In a machine that stretches film hoods over pallets, this part holds one corner of the film tube. The film gathers in folds on its outside and slides off over the top.

Datum: foot level, where the film crosses the corner's bisector. X and Y run outward, parallel to the film's two sides.

- Below: a 20 mm stainless plate, reaching back to -148 in X and Y. Its inner edges lie at X = 14 and Y = 14, cut across the bisector 18 behind the datum. Stay above it; this part is welded to it.
- Film roller, 32 diameter, 44 long: axis square to the bisector, 13 behind the datum, 284 up. Its two lugs, 58 over their outsides, stand on this part at 260 and against its back. The roller must be open to the front.
- A 120 mm rubber wheel presses on that roller from outside with 750 N.

The film pulls inward with 2.5 kN along X and 2.5 kN along Y, at worst at the top, 2.4 million times. Damp hall; the film mustn't snag or pick up rust. We need 120 a year.

Film slides over this face at every load, so paint would wear off and bare mild steel would rust. I take stainless 304, laser-cut and folded from one sheet.

Two 45° bends give a 90 mm front face with a 110 mm leg on each side. Between the bends about 72 mm stays flat, enough for lugs 58 wide. The outer bend radius of 22 is kind to the film.

The two pulls combine to 3.5 kN. At the top, 305 mm up, they bend the foot with 1.08 kN m, and the wheel's 750 N adds 0.21. The folded section has about 37,200 mm³ at the legs' ends, so the stress is 35 MPa. In 5 mm sheet it would be near 66, too much for a fillet weld over 2.4 million pulls, where I allow about 35. Hence 10 mm, with a fillet of 5 mm throat along both faces, so that the weld is as thick as the sheet.

A notch 45 deep takes out the front face and 40 of each leg, which opens the roller to the wheel. The legs left beside it end 5 above the roller and carry the film past. Their top corners are rounded to 25 so that the film's mouth slips over them. Left square, the outer face's edges along the top, the notch and the legs' ends would cut the film as it slides off. So they have a radius of 3, ground and polished. The notch's inner corners are rounded to 5, so that this radius runs through them without a break. Under the roller's lugs it leaves 7 of the sheet's 10 flat.

The part in CadQuery (millimetres):

```python
"""Finger. The film gathers on its outside; the notch at the top is the film roller's.

The origin is the brief's datum, but x runs along the front face and y inward along the corner's bisector.
"""

import math
import cadquery as cq


def sin(degrees):
    return math.sin(math.radians(degrees))


def cos(degrees):
    return math.cos(math.radians(degrees))


FINGER_T, FINGER_R, FINGER_FLAT, FINGER_LEG, FINGER_H, FINGER_NOTCH = 10, 12, 90, 110, 305, (40, 45)
FILM_EDGE_R, NOTCH_R = 3, 5  # the edges that the film slides over, ground and polished; the notch's inner corners

# The right half of the folded sheet's section with sharp bends, from the outer bend round the leg to the inner bend
half_section = [
    (FINGER_FLAT / 2, 0),
    (FINGER_FLAT / 2 + FINGER_LEG * cos(45), FINGER_LEG * sin(45)),
    (FINGER_FLAT / 2 + (FINGER_LEG - FINGER_T) * cos(45), (FINGER_LEG + FINGER_T) * sin(45)),
    (FINGER_FLAT / 2 - FINGER_T * math.tan(math.radians(22.5)), FINGER_T),
]

finger = (
    cq.Workplane("XY")
    .polyline(half_section + [(-x, y) for x, y in reversed(half_section)])
    .close()
    .extrude(FINGER_H)
)
finger = finger.edges("|Z").edges(">>Y[1]").fillet(FINGER_R)
finger = finger.edges("|Z").edges("<Y").fillet(FINGER_R + FINGER_T)

wide, deep = FINGER_NOTCH
reach = FINGER_FLAT / 2 + 2 * wide * cos(45)
notch = (
    cq.Workplane("XY", origin=(0, 0, FINGER_H - deep))
    .polyline([(-reach - 1, -1), (reach + 1, -1), (0, reach)])
    .close()
    .extrude(deep)
)
finger = finger.cut(notch)

finger = finger.faces(">Z").edges().filter(lambda e: abs(e.Length() - FINGER_T) < 0.01).fillet(25)
finger = (
    finger.edges()
    .filter(lambda e: abs(e.Center().z - (FINGER_H - deep)) < 0.01 and abs(e.Length() - FINGER_T) < 0.01)
    .fillet(NOTCH_R)
)
# From the notch's front edge the radius follows the smooth outline, over the legs' tops and down their ends
finger = finger.edges("|X").edges("<Y").edges(">Z").fillet(FILM_EDGE_R)

result = finger
```
